The front of a subsea electronics tube needs a removable end that stands 30 bar of sea water, 30 a year. From the tube's end face, its bore is 208 mm for 12 mm and then a 206 mm sealing seat from 15 to 35 mm deep, its outside is 220 mm, and six M5 countersunk screws come in 8 mm from the end, every 60 degrees from 30. Inside the tube, a fan and a compass reach a radius of 84.5 mm and stop 6 mm short of the end face, and the fan's air needs room to turn ahead of them; outside, a cross beam begins 49 mm ahead of the end face, with its top 87 mm below the tube's axis.

A flat end would bend under pressure and need to be thick, while a dome mostly carries it in compression. It also slopes away over the beam: 49 mm ahead, its radius is down to about 80 mm.

The outside has a crown radius of 157.5 mm and a 55 mm knuckle, 71 mm high in all. The inside is simpler to turn, a 90 mm radius bore, a shallow cone and a small flat floor, so the wall varies: 11 mm at the centre and 6.6 at its thinnest, near the shoulder of the crown. There the stress is 3.0 × 157.5 / (2 × 6.6) = 36 MPa, low for 6061-T6.

The bore clears the compass by 5.5 mm, and the hollow ahead turns the air. Two O-rings of 3.5 mm sit on a 205.9 mm spigot, behind the screws. It is turned from a billet, inside first, and anodised.

The model, in OpenSCAD:

```openscad
// Hull dome. A torispherical head; z = 0 is its shoulder.

$fn = 192;
eps = 0.01;

SCREW_D = 5;
PITCH = 0.8;
TAP_DRILL = 4.2;
RUN_OUT = 3;  // pitches of drilled hole under a blind thread
SLIP = 0.1;
STEP_BACK = 0.2;
HULL_R = 110;
HULL_SEAT = 206;  // H8/f7
HULL_SPIGOT_L = 34;
HULL_ROOM_R = 90;
HULL_GROOVE_W = 4.8;
HULL_GROOVE_DEEP = 2.8;
HULL_GROOVES_IN = [17, 25];
HULL_SCREWS = 6;
HULL_SCREW_IN = 8;
HULL_SCREW_THREAD = 7.5;
HULL_RELIEF = [1, 12, 15];  // deep, wide, lead
DOME_H = 71;
DOME_KNUCKLE_R = 55;
DOME_WALL = 11;
DOME_FLOOR_R = 24;
ROOM_FILLET = 30;
ARC_STEPS = 32;

HULL_SPIGOT_R = (HULL_SEAT - SLIP) / 2;
HULL_STEP_R = HULL_SPIGOT_R + HULL_RELIEF[0];
CROWN_R = (pow(HULL_R - DOME_KNUCKLE_R, 2) + pow(DOME_H, 2) - pow(DOME_KNUCKLE_R, 2))
    / (2 * (DOME_H - DOME_KNUCKLE_R));
KNUCKLE_ANGLE = atan2(CROWN_R - DOME_H, HULL_R - DOME_KNUCKLE_R);

floor_z = DOME_H - DOME_WALL;

// The points of an arc after its first one.
function arc(centre, r, from, to) = [
    for (k = [1 : ARC_STEPS])
        let (a = from + (to - from) * k / ARC_STEPS)
            centre + r * [cos(a), sin(a)]
];

// A blind metric thread with its tap drill's run-out, down from z = 0.
module tapped_hole(d, depth) {
    translate([0, 0, -depth])
        cylinder(d = d, h = depth + 1);
    drilled = depth + RUN_OUT * PITCH;
    translate([0, 0, -drilled])
        cylinder(d = TAP_DRILL, h = drilled + 1);
}

module outer_section() {
    polygon(concat(
        [
            [0, -HULL_SPIGOT_L],
            [HULL_SPIGOT_R - 1, -HULL_SPIGOT_L],
            [HULL_SPIGOT_R, 1 - HULL_SPIGOT_L],
            // over the step that fills the tube's mouth
            [HULL_SPIGOT_R, STEP_BACK - HULL_RELIEF[2]],
            [HULL_STEP_R, STEP_BACK - HULL_RELIEF[1]],
            [HULL_STEP_R, 0],
            [HULL_R, 0]
        ],
        arc([HULL_R - DOME_KNUCKLE_R, 0], DOME_KNUCKLE_R, 0, KNUCKLE_ANGLE),
        arc([0, DOME_H - CROWN_R], CROWN_R, KNUCKLE_ANGLE, 90)
    ));
}

module room_section() {
    corner_z = floor_z - 19;
    turn = atan2(HULL_ROOM_R - DOME_FLOOR_R, floor_z - corner_z);
    fillet_z = corner_z - ROOM_FILLET * tan(turn / 2);
    polygon(concat(
        [
            [-eps, -HULL_SPIGOT_L - eps],
            [HULL_ROOM_R, -HULL_SPIGOT_L - eps],
            [HULL_ROOM_R, fillet_z]
        ],
        arc([HULL_ROOM_R - ROOM_FILLET, fillet_z], ROOM_FILLET, 0, turn),
        [
            [DOME_FLOOR_R, floor_z],
            [-eps, floor_z]
        ]
    ));
}

difference() {
    rotate_extrude()
        difference() {
            outer_section();
            room_section();
            for (inset = HULL_GROOVES_IN)
                translate([HULL_SPIGOT_R - HULL_GROOVE_DEEP, -inset - HULL_GROOVE_W])
                    square([HULL_GROOVE_DEEP + eps, HULL_GROOVE_W]);
        }
    for (k = [0 : HULL_SCREWS - 1])
        rotate([0, 0, 30 + 360 * k / HULL_SCREWS])
            translate([HULL_STEP_R, 0, -HULL_SCREW_IN])
                rotate([0, 90, 0])
                    tapped_hole(SCREW_D, HULL_SCREW_THREAD);
}
```
